Needed: the top deck of a spacecraft model's box body, ten a year. It carries two hollow instrument housings and overhangs the body at both sides. Millimetres from the body's middle, x right, y to the rear.
- The body is 300 wide and 260 deep. The deck ends at x -168 and 198, flush at front and rear.
- Side walls, 4 thick, bring tenons 50 long and 6 high at x ±148, y ±75.
- Brackets under the overhangs, 6 thick, bring tenons at y ±121: 6 long at x -159, 16 long at x 174.
- The housings stand on y -130 to 30, from x -154 to -86 and -84 to 156.
- Their 3 mm wood screws come from below at x -105, -50 and 100, y -119 and 19.
- A small instrument has two pegs for 6 mm holes at (165, -100) and (189, -100).
- Weight up here makes the model tip sooner.

The tenons are 6 mm high, so 6 mm plywood brings them flush with the top. The plate is 366 x 260 mm, and a laser cuts outline, slots and windows in one go. Slots have 0.4 mm of play for glue and hand assembly.

Weight is saved where nobody sees it. Under the housings I cut windows of 200 x 110 and 44 x 110 mm, with 20 mm corner radii so that no crack starts there. Together they take out about 157 cm³, or some 100 g. A strip 25 mm wide remains along the front edge, and the housings' screws all land in solid wood.

Those six holes are 3.2 mm and countersunk from below, so the heads lie flush in the underside. The two 6 mm peg holes place the small instrument on the right overhang without a screw.

CAD program (build123d, mm):

```python
"""Deck."""

from build123d import *

BUS_W = 300
BUS_D = 260
WALL = 4
DECK_T = 6
TENON, TENON_PLAY = 50, 0.4
TENON_AT = (-75, 75)  # y of the side walls' tenons
WINDOW_R = 20
LEFT_GUSSET, RIGHT_GUSSET = (18, 60), (48, 52)  # overhang, drop
GUSSET_Y = BUS_D / 2 - 1.5 * DECK_T  # a second pair stands at the rear
DECK_LEFT, DECK_RIGHT = -BUS_W / 2 - LEFT_GUSSET[0], BUS_W / 2 + RIGHT_GUSSET[0]
DECK_WINDOWS = {(30, -50): (200, 110), (-114, -50): (44, 110)}  # under the housings
SHEET = 2  # the housings' ABS walls, thin to keep the weight low down
HOUSING_D = 160
HOUSING_Y = (HOUSING_D - BUS_D) / 2
CLEAT = 18
CLEAT_X = (-50, 100, -105)  # two pairs in the large housing, one in the small
CLEATS = [(x, HOUSING_Y + side * (HOUSING_D / 2 - SHEET - CLEAT / 2)) for x in CLEAT_X for side in (-1, 1)]
INSTRUMENT_AT = (177, -100)
PEG_D, PEG_PITCH = 6, 24  # hole size and spacing
WOOD_CLEAR = 3.2
WOOD_SINK = 6


def deck_windows():
    with BuildSketch(mode=Mode.PRIVATE) as windows:
        for place, size in DECK_WINDOWS.items():
            with Locations(place):
                RectangleRounded(*size, WINDOW_R)
    return windows.sketch


with BuildPart() as deck:
    with BuildSketch():
        with Locations(((DECK_LEFT + DECK_RIGHT) / 2, 0)):
            Rectangle(DECK_RIGHT - DECK_LEFT, BUS_D)
        with Locations(*[(side * (BUS_W - WALL) / 2, at) for side in (-1, 1) for at in TENON_AT]):
            Rectangle(WALL + TENON_PLAY, TENON + TENON_PLAY, mode=Mode.SUBTRACT)
        for side, (reach, _) in ((-1, LEFT_GUSSET), (1, RIGHT_GUSSET)):
            with Locations(*[(side * (BUS_W / 2 + reach / 2), end * GUSSET_Y) for end in (-1, 1)]):
                Rectangle(reach / 3 + TENON_PLAY, DECK_T + TENON_PLAY, mode=Mode.SUBTRACT)
        add(deck_windows(), mode=Mode.SUBTRACT)
        with Locations(INSTRUMENT_AT):
            with GridLocations(PEG_PITCH, 0, 2, 1):
                Circle(PEG_D / 2, mode=Mode.SUBTRACT)
    extrude(amount=DECK_T)
    with Locations(*[Location((x, y, 0), (180, 0, 0)) for x, y in CLEATS]):
        CounterSinkHole(WOOD_CLEAR / 2, WOOD_SINK / 2, counter_sink_angle=90)

result = deck.part
```
